The slewing knuckle of a subsea arm ends in a bolted joint, so that the boom can be taken off. Please design the knuckle's half of that joint.

From its centre, y across and z up: two 3 mm plates are welded to its rear at z = 29 to 32 and -32 to -29. Webs stand between them at y = -60 to -57 and 35 to 38. The boom's bracket bolts on in front with eight M8 bolts, at y = -48, 0 and 48 on the rows z = 49 and -49, and at y = -48 and 48 on z = 0. The two on z = 0 must tighten with no spanner behind the joint.

Seven hoses pass through in a ribbon 48 mm wide. The bracket's window is 54 wide and 50 high with 6 mm corners, and one rubber edging lines both halves. The joint sees up to 900 N m, when the lift stalls against something overhead, in seawater. Keep within 130 mm square. Thirty a year.

Bending sets the thickness. The flange is too limp to lever on its edge: 900 N m over 109 mm is 8.3 kN, and 28 mm outside the lower plate that makes 8300 x 28/720 = 323 MPa. Annealed 316 has about 205 MPa proof. So the joint levers on the lower plate, at z = -30.5, and the five bolts above it share the load. With 8.3 kN on the top three, 79.5 mm up, the two at mid-height take the other 240 N m with 7.9 kN.

The top three pull 17 mm outside the upper plate, so a section 120 mm wide and 6 mm thick sees 8300 x 17/720 = 196 MPa. The worst place is beside the window, where 66 mm of width is left. The upper plate pulls back with 900/0.061 = 14.8 kN, so the moment at z = 25 is 8.3 x 24 - 14.8 x 5.5 = 118 N m. That is 118 000/396 = 298 MPa at the skin, which yields in a stall. The section as a whole still holds: fully yielded, it needs 118 000/594 = 199 MPa. At 5 mm it would need 286 MPa.

So it is a 120 mm square of 6 mm 316, laser cut, with 4 mm corners. A flat part with holes needs no other process, and the paint goes on after welding.

Six holes are 9 mm, clear for M8. The two at mid-height are 10.5 mm, to take the collars of weld nuts, so those bolts need a spanner from the front only.

The window repeats the bracket's 54 x 50 mm, so the edging fits both. It lies between the welded plates, and leaves 51 mm for the ribbon inside 1.5 mm of rubber.

CAD program (CadQuery, mm):

```python
"""Knuckle flange, drawn flat about its centre: X is the brief's y, Y is its z, and the rear face lies on Z = 0."""

import cadquery as cq

PLATE = 6
CLEAR = {4: 4.5, 5: 5.5, 6: 6.6, 8: 9}  # ISO 273
STUD_D = 8
WELD_NUT = {6: (11, 5, 8, 0.75), 8: (14, 6.5, 10.5, 0.9)}  # DIN 929: across flats, height, the sheet's hole, height of the collar in it
WELD_HOLE = {d: hole for d, (_, _, hole, _) in WELD_NUT.items()}
FLANGE_W, FLANGE_R, FLANGE_WINDOW, FLANGE_WINDOW_R = 120, 4, (54, 50), 6
BOLT_Y, BOLT_Z = 48, 49
FLANGE_BOLTS = [(y, z) for z in (BOLT_Z, -BOLT_Z, 0) for y in (-BOLT_Y, 0, BOLT_Y) if y or z]
WELDED_BOLTS = FLANGE_BOLTS[6:]  # at mid-height, between the welded plates, they go into weld nuts


def flange_window():
    return cq.Workplane("XY").rect(*FLANGE_WINDOW).extrude(PLATE).edges("|Z").fillet(FLANGE_WINDOW_R)


def make_flange():
    return (
        cq.Workplane("XY")
        .rect(FLANGE_W, FLANGE_W)
        .extrude(PLATE)
        .edges("|Z")
        .fillet(FLANGE_R)
        .cut(flange_window())  # way for the hoses
        .faces(">Z")
        .workplane(origin=(0, 0, PLATE))
        .pushPoints(FLANGE_BOLTS)
        .hole(CLEAR[STUD_D])
    )


flange = make_flange().pushPoints(WELDED_BOLTS).hole(WELD_HOLE[STUD_D])  # for the weld nuts' collars

result = flange
```
